A rover's left and right suspension are linked by a flat bar that swings ±14° about a vertical post under the belly. This part joins the bar to the post's bearings. Heights are from the bar's top face, upward.

- The bar is 6 mm thick, with a 24 mm centre hole and four 4.5 mm holes on a 38 mm circle at 45°.
- Two sealed bearings, 12 × 28 × 8, are stacked from 0 to 16 mm. They must be held in by this part and the bar.
- The post has a 16 mm shoulder above the bearings, and its fixed flange begins at 19 mm. Two M5 button heads, 9.5 mm wide, hang 2.75 mm below the flange, with their centres 30 mm from the post's axis.
- The links pull with 408 N sideways, 12 mm below the bar's top face.
- Sand and small stones reach it.
- One is needed.

The pull acts below both bearings, so the lower one takes the most: 408 × 24/8 = 1.2 kN, about half the static rating of this size. Both outer rings must therefore sit on one true axis. I turn the hub from 6061 and bore the 28 mm seat in one chucking, 16 mm deep from the bar's side.

A 2 mm lip with a 24 mm hole stops the rings at the top and clears the post's shoulder by 4 mm all round. The bar's own 24 mm hole stops them from below, so no circlip is needed.

The outside is 48 mm. That leaves 3 mm of metal on either side of the M4 threads, which are 12 mm deep from below. The full height of 18 mm stays 1 mm under the fixed flange, and the outside clears the flange's two screw heads by 1.25 mm.

The model, in build123d:

```python
"""Bar hub. z is the height above the ground; the bar's top face is at z = 161."""

import math
from build123d import *

ROCKER_Z = 296
LEAD = 0.5  # lead-in chamfer
PITCH = {3: 0.5, 4: 0.7, 5: 0.8, 6: 1, 8: 1.25, 20: 1.5}


def ring(radius, count, start=0):
    """Points evenly spaced on a circle."""
    return [polar(radius, start + 360 * k / count) for k in range(count)]


def polar(radius, degrees):
    return radius * math.cos(math.radians(degrees)), radius * math.sin(math.radians(degrees))


WHEEL_BEARING = (50, 65, 7)  # 6810
LIP = 2
LEVER_L = 147
PIVOT_BEARING = (20, 42, 12)
BALL_W = 12
BALL_Z = ROCKER_Z - LEVER_L
BAR_T, BAR_Z = 6, BALL_Z + BALL_W / 2
BAR_BEARING = (12, 28, 8)
BAR_SCREWS = ring(19, 4, 45)
_bore, _outer, _wide = WHEEL_BEARING
_bore, _outer, _wide = PIVOT_BEARING
_bore, _outer, _wide = BAR_BEARING
_low, _high = BAR_Z + BAR_T, BAR_Z + BAR_T + 2 * _wide
BAR_HUB = [(_outer, _low, LEAD), (48, _low, LEAD), (48, _high + LIP, LEAD), (24, _high + LIP), (24, _high), (_outer, _high)]
DOWN = (Align.CENTER, Align.CENTER, Align.MAX)


def face(origin, normal, x=None):
    """A face to work from, with its z out of the material."""
    return Plane(origin, x_dir=x or ((0, 1, 0) if abs(normal[0]) > 0.5 else (1, 0, 0)), z_dir=normal)


def under(z):
    """A face that looks down. Its y runs the other way."""
    return face((0, 0, z), (0, 0, -1))


def corners(section):
    """A turned section as (radius, z), with its chamfers cut."""
    points, out = [Vector(p[0] / 2, p[1]) for p in section], []
    for k, (p, given) in enumerate(zip(points, section)):
        ends = [p + (q - p).normalized() * given[2] for q in (points[k - 1], points[(k + 1) % len(points)])] if len(given) > 2 else [p]
        out += [(e.X, e.Y) for e in ends]
    return out


def drawn(points, radius=0):
    """A closed outline through the points."""
    with BuildSketch() as sketch:
        with BuildLine():
            Polyline(*points, close=True)
        make_face()
        if radius:
            fillet(sketch.vertices(), radius)
    return sketch.sketch


def turn(section, mode=Mode.ADD, on=Plane.XY):
    """Revolves a section about the z of a plane."""
    revolve(on.location * (Plane.XZ * drawn(corners(section))), Axis(on.origin, on.z_dir), mode=mode)


def holes(on, points, d, depth, mouth=0):
    """Flat-bottomed holes into a face; mouth is the diameter of a 90 degree countersink or lead-in."""
    with Locations(on), Locations(*points):
        Cylinder(d / 2, depth, align=DOWN, mode=Mode.SUBTRACT)
        if mouth:
            Cone(d / 2, mouth / 2, (mouth - d) / 2, align=DOWN, mode=Mode.SUBTRACT)


def tapped(on, points, m, depth):
    """Blind tapped holes: the thread, and the tap drill three pitches deeper."""
    holes(on, points, m, depth)
    holes(on, points, m - PITCH[m], depth + 3 * PITCH[m])


with BuildPart() as hub:
    turn(BAR_HUB)
    tapped(under(BAR_Z + BAR_T), BAR_SCREWS, 4, 12)

result = hub.part
```
